A light-beam sensor looks straight down on a coil from the end of a horizontal arm, and this part holds the arm up. The arm is 20 mm wide, and its underside must be 150 mm above the jig's base. Base and arm each have two 4.5 mm holes, 12 mm apart across the arm's width. M4 screws reach 9.7 mm in from below and 11.2 mm from above. Arm, sensor and cover weigh under 0.5 N, centred 80 mm out at most. Metal beside the coil would disturb its reading, and the operator should be able to see past the stand. Each jig has three, so fifteen are made a year.

The load is next to nothing: 0.5 N x 80 mm = 40 N mm. The threads set the size, and the view sets the material. I mill it from clear acrylic and polish it.

It is a plain bar 150 mm long, as wide as the arm at 20 mm, and 15 mm thick. With two M4 threads 12 mm apart, 20 mm leaves 2 mm of acrylic outside each, and 15 mm leaves 5.5 mm in front and behind. Two screws at each end also keep the arm from swinging round.

All four holes are tapped 13 mm deep and drilled 16 mm, so the 11.2 mm screws never bottom and split the bar. Both ends are alike, so either way up is right. The faces are milled lying down, and the ends are tapped afterwards.

The part in build123d (millimetres):

```python
"""Upright, drawn lying down: +X is up, and the end at x = 0 stands on the jig's base."""

from build123d import *

PITCH = {3: 0.5, 4: 0.7, 5: 0.8, 6: 1, 8: 1.25}
BLIND_THREAD, BLIND_DRILLED = 13, 16  # M4 holes in the plastics
STAND_W, UPRIGHT_T, UPRIGHT_H, STAND_SCREWS = 20, 15, 150, 12


def pair(x, spacing):
    return [(x, -spacing / 2), (x, spacing / 2)]


def blind_hole(d=4, depth=BLIND_THREAD, drilled=BLIND_DRILLED):
    """What a drill with a 118 degree point, and then a tap of diameter d, take out below z = 0."""
    core = round(d - PITCH[d], 1)
    with BuildPart() as hole:
        with BuildSketch(Plane.XZ):
            Polygon((0, 0), (0, -drilled - 0.3 * core), (core / 2, -drilled), (core / 2, -depth), (d / 2, -depth), (d / 2, 0), align=None)
        revolve(axis=Axis.Z)
    return hole.part


with BuildPart() as upright:
    Box(UPRIGHT_H, STAND_W, UPRIGHT_T, align=(Align.MIN, Align.CENTER, Align.CENTER))
    for end in (Pos(UPRIGHT_H, 0) * Rot(0, 90, 0), Rot(0, -90, 0)):
        for point in pair(0, STAND_SCREWS):
            add(end * Pos(*point) * blind_hole(), mode=Mode.SUBTRACT)

result = upright.part
```
